The tail of a patrol robot needs a cover that gives access to the electronics and lets a battery on its runners, 218 wide and standing from 155 to 336 mm above the floor, slide straight out. It meets the deck, whose top is 797 high, 650 behind the neck axis, side shells 228.5 either side of the centre plane and a bumper whose top is 68 high; two hatches, 372 by 236, sit on it in a plane 704 behind the neck, centred 538 and 248 high. It also carries a camera with a 12 mm thread at 393 high and twin 12 mm sonar cans, 22 apart, at 145 either side; a key must reach 10 mm rods at 146 either side and 90 high, and a screwdriver the frame at 62 either side and 86 high. Under the deck the frame has a plate, 749 high, that can bear the cover. Indoor temperature may vary by 30 degrees, and three are made a year.

One formed shell can wrap the tail and meet deck, sides and bumper, so I vacuum form it from 3 mm ABS, trim it on the router and drill it in a jig.

A flat seat is formed for the hatches. The openings in it are 320 by 210 mm. The lower one spans 143 to 353 high, so the battery passes with 12 mm below and 17 above. Between the openings stands a bar 80 mm high, and camera and sonars sit on its middle line.

Low down are two 18 mm keyholes for the rods and two 10 mm holes for the screwdriver. The lower edge is at 72, which leaves 4 mm over the bumper.

ABS grows about 1.8 mm over the height between its fixings in 30 degrees. I therefore hang the cover from a bracket bonded near the top, and let a bonded rail at the foot slide. Eight 4.5 mm holes take the hatch screws.

The model, in FreeCAD:

```python
"""Rear cover."""

import math
import FreeCAD as App
import Part
from FreeCAD import Vector

WALL = 3  # formed ABS and printed covers
SEAM = 1
DRAFT = 2
FAR = 1600  # longer than any piece
SKIRT_Z = 72
DECK_Z = 797
TRUNK = [(20, 330, -82, 34, 725, 6, 12, 0.13), (280, 330, -76, 40, 726, 6, 12, 0.13), (550, 326, -28, 88, 722, 5.5, 12, 0.13), (830, 314, 62, 178, 706, 4.5, 12, 0.13)]
TRUNK_EDGE = 34  # radius round the deck
SIDE_X = 228  # the side shells meet the deck and the rear cover here
DECK_Y = (102, 650)
SONAR_X, SONAR_PITCH, SONAR_D = 145, 22, 12
RECESS_EDGE = 11
HATCH_Y, HATCH_HALF, HATCH_H, HATCH_Z = 704, 186, 236, (538, 248)  # the two rear hatches, to the electronics and to the battery
AFT = Vector(0, 1, 0)


def both(*points):
    """Points on the left, and their twins on the right."""
    return [(hand * u, *rest) for hand in (1, -1) for u, *rest in points]


def square(u, v, du, dv):
    return [(u + i * du / 2, v + j * dv / 2) for i in (1, -1) for j in (1, -1)]


CLEAR = {3: 3.4, 4: 4.5, 5: 5.5, 6: 6.6, 8: 9, 10: 11}  # ISO 273
BUSHING_HOLE = 12.2
WHEEL_D = 150
AXLE_Z = WHEEL_D / 2
MOTOR_X, MOTOR_TURN = 105, 70  # each motor is turned so that its brake's release lies outboard
CAM_R = 44
KEYHOLE_D = 18
ROD_AT = (MOTOR_X + CAM_R * math.sin(math.radians(MOTOR_TURN)), AXLE_Z + CAM_R * math.cos(math.radians(MOTOR_TURN)))  # x, z
TAIL_RAIL_SCREWS = both((62, 86))
DRIVER_BORE = 10
TAIL_SENSOR_Z = sum(HATCH_Z) / 2  # the camera and sonars, midway between the hatches
HATCH_HOLES = square(0, 0, 2 * HATCH_HALF - 28, HATCH_H - 60)
HATCH_SCREWS = [(x, middle + z) for middle in HATCH_Z for x, z in HATCH_HOLES]
HATCH_RIM = 26


def row_point(row, angle):
    z, half, front, mid, back, full_front, full_back, narrowing = row
    cos, sin = math.cos(angle), math.sin(angle)
    depth, power = (back - mid, full_back) if sin > 0 else (mid - front, full_front)
    reach = (abs(cos) ** power + abs(sin) ** power) ** (-1 / power)
    return Vector(half * reach * cos * (1 - narrowing * max(reach * sin, 0) ** 2), mid + depth * reach * sin, z)


def row_at(rows, z):
    """The row at height z, on the one smooth curve through a few rows."""
    weights = [math.prod((z - other[0]) / (row[0] - other[0]) for other in rows if other is not row) for row in rows]
    return [sum(weight * value for weight, value in zip(weights, column)) for column in zip(*rows)]


def capped(rows, top, edge, rim):
    """Rows that turn over an edge radius and rise with the draft to height top, rim further in."""
    slope, turns = math.tan(math.radians(DRAFT)), [math.radians((90 - DRAFT) * k / 6) for k in range(7)]
    foot = top - rim * slope - edge
    steps = [(foot - (foot - rows[0][0]) * (k / 8) ** 2, 0) for k in range(8, 0, -1)]
    steps += [(foot + edge * math.sin(turn), edge * (1 - math.cos(turn))) for turn in turns]
    steps += [(foot + edge + rim * share * slope, edge + rim * share) for share in (0.12, 0.3, 0.6, 1)]
    return [(z, half - shrink, front + shrink, mid + shrink / 2, back - shrink, *shape) for height, shrink in steps for z, half, front, mid, back, *shape in [row_at(rows, height)]]


def skinned(rings, inset):
    """A smooth solid through rings of points, with its surface moved inward by inset."""
    knots = [0.0]
    for lower, upper in zip(rings, rings[1:]):
        knots.append(knots[-1] + sum((b - a).Length for a, b in zip(lower, upper)) / len(lower))
    columns = []
    for column in zip(*rings):
        curve = Part.BSplineCurve()
        curve.interpolate(Points=list(column), Parameters=knots)
        columns.append(curve)
    stations = [a + (b - a) * k / 3 for a, b in zip(knots, knots[1:]) for k in range(3)] + knots[-1:]
    rings = [[curve.value(station) for curve in columns] for station in stations]

    grid = []
    for before, ring, after in zip(rings[:1] + rings, rings, rings[1:] + rings[-1:]):
        moved = []
        for k, point in enumerate(ring):
            normal = (ring[(k + 1) % len(ring)] - ring[k - 1]).cross(after[k] - before[k])
            normal.normalize()
            moved.append(point - normal * inset)
        if ring is before or ring is after:
            base, normal = moved[0], (ring[5] - ring[0]).cross(ring[15] - ring[0])
            normal.normalize()
            moved = [point - normal * (point - base).dot(normal) for point in moved]
        grid.append(moved + moved[:1])

    surface = Part.BSplineSurface()
    surface.approximate(Points=grid, DegMin=3, DegMax=3, Continuity=2, Tolerance=0.02, ParamType="ChordLength")
    skin = surface.toShape()
    rims = [e for e in skin.Edges if (e.valueAt(e.FirstParameter) - e.valueAt(e.LastParameter)).Length < 0.1]
    shell = Part.makeCompound([skin] + [Part.Face(Part.Wire([rim])) for rim in rims])
    shell.sewShape()
    return Part.makeSolid(shell)


def trunk(inset, count=96, seam=-90):
    """The rear body."""
    rows = capped(TRUNK, DECK_Z + 1, TRUNK_EDGE, 70)
    return skinned([[row_point(row, math.radians(seam) + math.tau * k / count) for k in range(count)] for row in rows], inset)


def pane(y, z, width, height, radius):
    """An upright rounded rectangle at depth y, with its middle at height z."""
    arcs = []
    for k, (i, j) in enumerate([(1, 1), (-1, 1), (-1, -1), (1, -1)]):
        u, v = i * (width / 2 - radius), z + j * (height / 2 - radius)
        angles = [math.radians(90 * k + turn) for turn in (0, 45, 90)]
        arcs.append([Vector(u + radius * math.cos(a), y, v + radius * math.sin(a)) for a in angles])
    edges = []
    for arc, following in zip(arcs, arcs[1:] + arcs[:1]):
        edges.append(Part.Arc(*arc).toShape())
        edges.append(Part.LineSegment(arc[2], following[0]).toShape())
    return Part.Wire(edges)


def rear_body(inset):
    """The tail, with a flat seat for the hatches"""
    sections = []
    for out in (0, 40):
        flare = 3 + out * 0.8 + inset / 2
        sections.append(pane(HATCH_Y + out - inset, sum(HATCH_Z) / 2, 2 * (HATCH_HALF + flare), HATCH_Z[0] - HATCH_Z[1] + HATCH_H + 2 * flare, 20 + flare))
    body = trunk(inset).cut(Part.makeLoft(sections, True, True))
    # the recess's outer rim
    rim = [e for e in body.Edges if all(v.Y > HATCH_Y + 1 for v in e.Vertexes)]
    return body.makeFillet(RECESS_EDGE - inset, rim)


def bore(x, z, diameter):
    """A hole through the shell, from front to rear."""
    return Part.makeCylinder(diameter / 2, 50, Vector(x, HATCH_Y - 15, z), AFT)


def tail_holes():
    sonars = [(x + side * SONAR_PITCH / 2, TAIL_SENSOR_Z, SONAR_D + 0.3) for x in (SONAR_X, -SONAR_X) for side in (1, -1)]
    screws = [(x, z, CLEAR[4]) for x, z in HATCH_SCREWS]
    tools = [(x, z, d) for points, d in ((TAIL_RAIL_SCREWS, DRIVER_BORE), (both(ROD_AT), KEYHOLE_D)) for x, z in points]
    return [(0, TAIL_SENSOR_Z, BUSHING_HOLE)] + sonars + screws + tools


half_width = SIDE_X - SEAM / 2
front = DECK_Y[1] + SEAM / 2
keep = Part.makeBox(2 * half_width, FAR, 900 - SKIRT_Z, Vector(-half_width, front, SKIRT_Z))
openings = [Part.Face(pane(front, z, 2 * (HATCH_HALF - HATCH_RIM), HATCH_H - HATCH_RIM, 15)).extrude(AFT * FAR) for z in HATCH_Z]

cover = rear_body(0).common(keep).cut(rear_body(WALL))
result = cover.cut(openings + [bore(*hole) for hole in tail_holes()])
Part.show(result)
```
